A drill vise's moving jaw has a tongue that passes down between two ways. This part goes under the tongue and stops the jaw from lifting.

Datum: the line through two M8 tapped holes in the tongue's underside, 32 mm apart about the centre. The tongue is 49.8 mm wide and reaches 0.2 mm below the ways' lower faces. Those faces bear from 25 to 32 mm either side of centre. The channel around them is 68 mm wide with R9 corners; at the ends of travel it stops 17.5 mm ahead of the datum and 19 mm behind.

The drill table is 21.8 mm below the tongue. M8x25 screws have 5.3 mm heads on 2 mm lock washers.

High work tips the jaw with 163 N m. Wide open, it pivots 12.7 mm behind the datum and lifts at the front. 6,000 a year; chips and coolant reach it.

The part is a flat plate, laser cut from S355, tumbled to take the burr off the sliding face, and zinc plated against coolant.

At 64 mm wide it covers the full 7 mm of bearing on each side and clears the channel by 2 mm. Its 30 mm length puts the front edge 15 mm ahead of the screws, 27.7 mm from the pivot, so the lift is 163 N m / 27.7 mm = 5.9 kN. Half of that acts on each side, 12.5 mm outside the screw: 2.95 kN x 12.5 mm = 37 N m. Through a 9 mm hole, 10 mm of thickness gives (30 - 9) x 10² / 6 = 350 mm³, hence 105 MPa nominal against a yield of 355 MPa. The load gathers at the front edge, so the peak at the holes will be higher and should be tested.

With washers and heads, 4.5 mm remains above the table. The corners are rounded to 5 mm.

CAD program (OpenSCAD, mm):

```openscad
// Keeper.

$fn = 96;

KEEPER_L = 30;
KEEPER_W = 64;
KEEPER_T = 10;
KEEPER_R = 5;
KEEPER_PITCH = 32;
M8_CLEAR = 9;

eps = 0.01;

difference() {
    linear_extrude(height = KEEPER_T)
        offset(r = KEEPER_R)
            square([KEEPER_L - 2 * KEEPER_R, KEEPER_W - 2 * KEEPER_R], center = true);

    for (y = [-KEEPER_PITCH / 2, KEEPER_PITCH / 2])
        translate([0, y, -eps])
            cylinder(h = KEEPER_T + 2 * eps, d = M8_CLEAR);
}
```
